Close the rear of an air cylinder so that it holds pressure and stops the returning piston. Depths are from the body's rear face.

- The bore is 20 mm. From 6.9 to 6 mm deep it widens by a cone to 21 mm, and stays so to the rear.
- A circlip holds the cap from behind and bears at 3.5 mm depth, or at 3.4 mm once pressure has taken up the play in its groove. Its ears reach in to a 13.6 mm circle.
- The piston's tail, 11.5 mm across, must come to rest at 7.5 mm depth on a rubber disc 12.9 mm across and 1.5 mm thick.
- An air hole in the bore wall ends at 14.2 mm depth and must stay clear.
- Nothing may stand out behind the body.
- Pressure is 6 bar, 7 at most, which pushes the cap out with up to 220 N.
- 20,000 a year are needed.

A turned aluminium plug does all of this in one piece. Its front is 19.9 mm across and its rear 20.9 mm, with a cone between them that stops on the bore's own cone. That leaves 0.2 mm of float, so the circlip can drop into its groove.

The O-ring sits in a groove 17.6 mm across and 2 mm wide, in the 20 mm part of the bore. A 1.5 mm cord in a 1.2 mm gap is squeezed by a fifth.

The piston's tail needs room where the cap already is, so a 13 mm pocket, 7 mm deep, takes both tail and rubber disc. This overlap shortens the cylinder. It leaves 2.3 mm of wall under the O-ring groove and at least 2.5 mm behind the disc.

The inner face lies at 13 mm depth, clear of the air hole. A 12 mm boss on the back passes inside the circlip's ears. It is 3 mm long and ends 0.5 mm inside the body while the cap bears at 3.5 mm depth. Pressure moves the cap back by the circlip's 0.1 mm of play, which leaves 0.4 mm. A 3.5 mm boss would be flush at first, but would stand out by 0.1 mm under pressure.

The part in OpenSCAD (millimetres):

```openscad
// Cap S.
//
// z = 0 is the inner face, at 13 mm depth, and z runs toward the rear.
// MOUTH_X, CIRCLIP_X and CAP_X count from the body's front face, which is 60 mm from its rear face.

$fn = 96;
eps = 0.01;

LEAD_IN = 0.3;
RAMP = 0.87;  // the length of a seal's 30 degree lead-in, for each millimetre of diameter
BORE = 20;
MOUTH_D = 21;
MOUTH_X = 54;  // a ramp leads the seals from here into the bore
CIRCLIP_X = 56.5;
CAP_X = 47;
CAP_PLAY = 0.1;
CAP_FLOAT = 0.2;  // the float lets the circlip into its groove
CAP_L = CIRCLIP_X - CAP_X;
CAP_GROOVE_D = 17.6;
CAP_GROOVE_W = 2;
CAP_GROOVE_AT = 2;
CAP_BOSS_D = 12;
CAP_BOSS_L = 3;  // ends inside the body, even when pressure takes up the circlip's play
CAP_BOSS_EDGE = 0.6;
CAP_POCKET_D = 13;
CAP_POCKET_L = 7;

// A round piece about z, from [diameter, z] points.
module revolved(points) {
    rotate_extrude()
        polygon([for (p = points) [p[0] / 2, p[1]]]);
}

// The room of a flat-bottomed seat with a lead-in, from z = 0 upward.
module pocket(d, depth) {
    revolved([
        [0, -eps],
        [d + 2 * LEAD_IN, -eps],
        [d + 2 * LEAD_IN, 0],
        [d, LEAD_IN],
        [d, depth],
        [0, depth]
    ]);
}

module ring(outer, bore, length) {
    linear_extrude(length)
        difference() {
            circle(d = outer);
            circle(d = bore);
        }
}

// From the inner face to the circlip. The cone stops on the bore's ramp as the cap is pushed in.
module cap_body() {
    spigot = BORE - CAP_PLAY;
    flange = MOUTH_D - CAP_PLAY;
    seat = MOUTH_X - CAP_X + CAP_FLOAT;
    revolved([
        [0, 0],
        [spigot - 2 * LEAD_IN, 0],
        [spigot, LEAD_IN],
        [spigot, seat - RAMP * (MOUTH_D - spigot)],
        [flange, seat - RAMP * CAP_PLAY],
        [flange, CAP_L],
        [0, CAP_L]
    ]);
}

module boss() {
    revolved([
        [0, -eps],
        [CAP_BOSS_D, -eps],
        [CAP_BOSS_D, CAP_BOSS_L - CAP_BOSS_EDGE],
        [CAP_BOSS_D - 2 * CAP_BOSS_EDGE, CAP_BOSS_L],
        [0, CAP_BOSS_L]
    ]);
}

difference() {
    cap_body();
    translate([0, 0, CAP_GROOVE_AT])
        ring(MOUTH_D, CAP_GROOVE_D, CAP_GROOVE_W);
    pocket(CAP_POCKET_D, CAP_POCKET_L);
}
translate([0, 0, CAP_L])
    boss();
```
